Oil at up to 210 bar pushes this rotor round inside nine rollers of 19.98 mm diameter, whose centres lie at 45.01 mm radius when seated. Its own centre orbits 2.6 mm off the motor's axis, up to 2,000 times a minute, and it must turn back once in eight orbits while sealing on every roller and on two flat plates 79.98 mm apart. Two rocking links share its middle, each with 16 involute teeth of module 2.5, 25 degrees and a profile shift factor of 0.8, 44.5 mm across; the front one takes out 1,880 Nm, and the rear one times a valve, so its tooth position must be marked on the rotor's rear end. The motor is built 3,000 times a year, with one rotor in each.

One turn in eight orbits inside nine rollers means eight lobes. The outline follows the path of a roller's centre as the rotor sees it, less the roller's radius and 0.005 mm, which leaves 0.01 mm of play across the set. The radius runs from 32.4 mm in the hollows to 37.6 mm at the tips.

The spline goes right through with one section, so a single broach cuts it for both links. Its 45.5 mm outer diameter leaves 9.7 mm of metal under the hollows.

The lobes roll under high contact pressure, so I use 20MnCr5 with a deep case. The spline is broached first. The lobes are milled and, once hard, ground from it, so that lobes and valve stay in step. Both ends are ground to 79.94 mm, for 0.04 mm of end play. A 2 mm dimple at 23 mm radius on the rear end marks the tooth for the valve's link.

The model, in CadQuery:

```python
"""Rotor."""

import math
import cadquery as cq

GEAR_L = 80
ROLLERS = 9
POCKET_D = 20
POCKET_R = 45
ECCENTRIC = 2.6
ROLLER_PLAY, TIP_PLAY = 0.02, 0.01  # in a pocket, and across rotor and seated rollers, which are graded by 0.002 to suit each set
ROLLER_D, ROLLER_R = POCKET_D - ROLLER_PLAY, POCKET_R + ROLLER_PLAY / 2
LOBES = ROLLERS - 1
END_PLAY = 0.06  # of rotor and rollers; the tie bolts squeeze the stator by 0.02 of it
SOCKET_D = 47
TEETH, MODULE, SHIFT, FLANK_ANGLE = 16, 2.5, 0.8, 25
SPLINE_ROOT = MODULE * (TEETH + 2 * SHIFT - 2.5)
SPLINE_BORE = 40
SPLINE_MAJOR = 45.5
ROOT_R = 0.5
MARK_D = 2
MARK_H = 1
MARK_R = 23


def polar(r, degrees):
    return r * math.cos(math.radians(degrees)), r * math.sin(math.radians(degrees))


def drilled(d, depth, origin, point=140):
    """A blind hole with the drill's point, down from the origin."""
    tip = depth + d / 2 / math.tan(math.radians(point / 2))
    return (
        cq.Workplane("XZ", origin=origin)
        .polyline([(0, 0), (d / 2, 0), (d / 2, -depth), (0, -tip)])
        .close()
        .revolve(360, (0, 0), (0, 1))
    )


def tooth_space():
    """The space between two involute teeth of a link, along +x."""
    angle, root, out = math.radians(FLANK_ANGLE), SPLINE_ROOT / 2, SOCKET_D / 2
    width = MODULE * (math.pi / 2 - 2 * SHIFT * math.tan(angle))
    left, right = [], []
    for r in (root, (root + out) / 2, out):
        roll = math.acos(MODULE * TEETH / 2 * math.cos(angle) / r)
        half = math.degrees(width / MODULE / TEETH + math.tan(roll) - roll - math.tan(angle) + angle)
        left.append(polar(r, half))
        right.append(polar(r, -half))
    return (
        cq.Workplane()
        .moveTo(*right[0])
        .threePointArc(right[1], right[2])
        .lineTo(*left[2])
        .threePointArc(left[1], left[0])
        .close()
        .val()
    )


def spline_section():
    """The rotor's splined hole, which takes both links."""
    return (
        cq.Sketch()
        .circle(SPLINE_MAJOR / 2)
        .parray(0, 0, 360, TEETH)
        .face(tooth_space(), mode="s")
        .reset()
        .circle(SPLINE_BORE / 2)
        .clean()
        .vertices()
        .filter(lambda v: v.Center().Length > (SPLINE_BORE + SPLINE_MAJOR) / 4)
        .fillet(ROOT_R)
        .reset()
    )


def lobe_point(degrees):
    """The rotor's outline: the path of a seated roller's centre as the rotor sees it, less the roller's radius and the play."""
    path = cq.Vector(*polar(ROLLER_R, degrees)) - cq.Vector(*polar(ECCENTRIC, ROLLERS * degrees))
    normal = cq.Vector(*polar(ROLLER_R, degrees)) - cq.Vector(*polar(ECCENTRIC * ROLLERS, ROLLERS * degrees))
    return path - normal.normalized() * ((ROLLER_D + TIP_PLAY) / 2)


outline = cq.Workplane()
for k in range(LOBES):
    outline = outline.spline([lobe_point((k + i / 60) * 360 / LOBES) for i in range(61)])

rotor = (
    outline.wire()
    .extrude(GEAR_L - END_PLAY)
    .cut(cq.Workplane().placeSketch(spline_section()).extrude(GEAR_L - END_PLAY))
    .cut(drilled(MARK_D, MARK_H, (MARK_R, 0, GEAR_L - END_PLAY)))
)

result = rotor
```
